- Lines the hollow middle of a robot's main joint: it keeps the cables off a fast gear, and the gear's grease off the cables.
- Datum: the reducer's input face, z 0, rising toward the motor (mm).
- Reducer: bore 66, output face at z −102 with four M5 threads on an 82 circle. The sleeve turns with this face, in a free room 100 across.
- Gear: bore 66, z 14–34, up to 613 rpm.
- Gear-chamber roof: 64 hole; lip seal for a 60 shaft at z 54–62.
- Plastic cable liner inside: 52 outside, with a collar over the sleeve's end at z 66. A bead at its other end snaps behind a 2 mm chamfer.
- Grease must not creep out along the reducer's bore.
- 600 a year, two in each robot.

Seal and liner leave a tube of 60 by 52 mm, with a 4 mm wall. It clears the turning gear by 3 mm all round. Turned from C45 tube, it can be hardened and ground where the lip runs.

At the output end a 5 mm flange, 96 mm across, takes the four screws. Next to it a 65.96 mm pilot, 9 mm long, centres the tube in the reducer's bore, so the far end runs true in its seal without a second bearing.

A groove in that pilot, 63 mm at its floor, holds an O-ring of 2 mm cord. The 1.5 mm left to the bore squeezes it by a quarter and stops the grease.

The tube ends at z 66, 4 mm beyond the seal, with a chamfer that leads the lip on. The 2 mm chamfer in the flange's mouth takes the liner's bead.

CAD program (CadQuery, mm):

```python
"""Main sleeve."""

import cadquery as cq

CLEAR = {3: 3.4, 4: 4.5, 5: 5.5, 6: 6.6, 8: 9, 10: 11, 12: 13.5}  # ISO 273
SLIP = 0.04  # off a pilot that is pushed in
LEAD = 0.5  # lead-in chamfer
LENGTH, BORE, DECK = 102, 66, 62
SLEEVE, SLEEVE_BORE, SLEEVE_FLANGE_D, SLEEVE_CIRCLE, SLEEVE_SCREW = 60, 52, 96, 82, 5
SLEEVE_FLANGE, SLEEVE_PILOT, SLEEVE_GROOVE = 5, 9, 2.65
O_GROOVE = (2.8, 1.5)


def corners(profile):
    """(radius, z) round a turned section that is given as (diameter, z) or (diameter, z, chamfer)."""
    points, out = [cq.Vector(p[0] / 2, p[1]) for p in profile], []
    for k, p in enumerate(points):
        sides = (points[k - 1], points[(k + 1) % len(points)])
        out += [p + (q - p).normalized() * profile[k][2] for q in sides] if len(profile[k]) > 2 else [p]
    return [(p.x, p.y) for p in out]


def sleeve_profile():
    """Keeps the harness off the centre gear, and the grease off the harness."""
    face, end, pilot, floor = -LENGTH, DECK + 4, BORE - SLIP, BORE - 2 * O_GROOVE[1]
    z0, z1 = (face + (SLEEVE_PILOT + s * SLEEVE_GROOVE) / 2 for s in (-1, 1))
    return [
        (SLEEVE_BORE, face - SLEEVE_FLANGE, 2),
        (SLEEVE_FLANGE_D, face - SLEEVE_FLANGE, LEAD),
        (SLEEVE_FLANGE_D, face, LEAD),
        (pilot, face),
        (pilot, z0),
        (floor, z0),
        (floor, z1),
        (pilot, z1),
        (pilot, face + SLEEVE_PILOT, LEAD),
        (SLEEVE, face + SLEEVE_PILOT),
        (SLEEVE, end, 1),
        (SLEEVE_BORE, end, 1),
    ]


def make_main_sleeve():
    screws = (
        cq.Workplane("XY", origin=(0, 0, -LENGTH - SLEEVE_FLANGE))
        .polarArray(SLEEVE_CIRCLE / 2, 45, 360, 4)
        .circle(CLEAR[SLEEVE_SCREW] / 2)
        .extrude(SLEEVE_FLANGE)
    )
    return (
        cq.Workplane("XZ")
        .polyline(corners(sleeve_profile()))
        .close()
        .revolve(360, (0, 0, 0), (0, 1, 0))
        .cut(screws)
    )


result = make_main_sleeve()
```
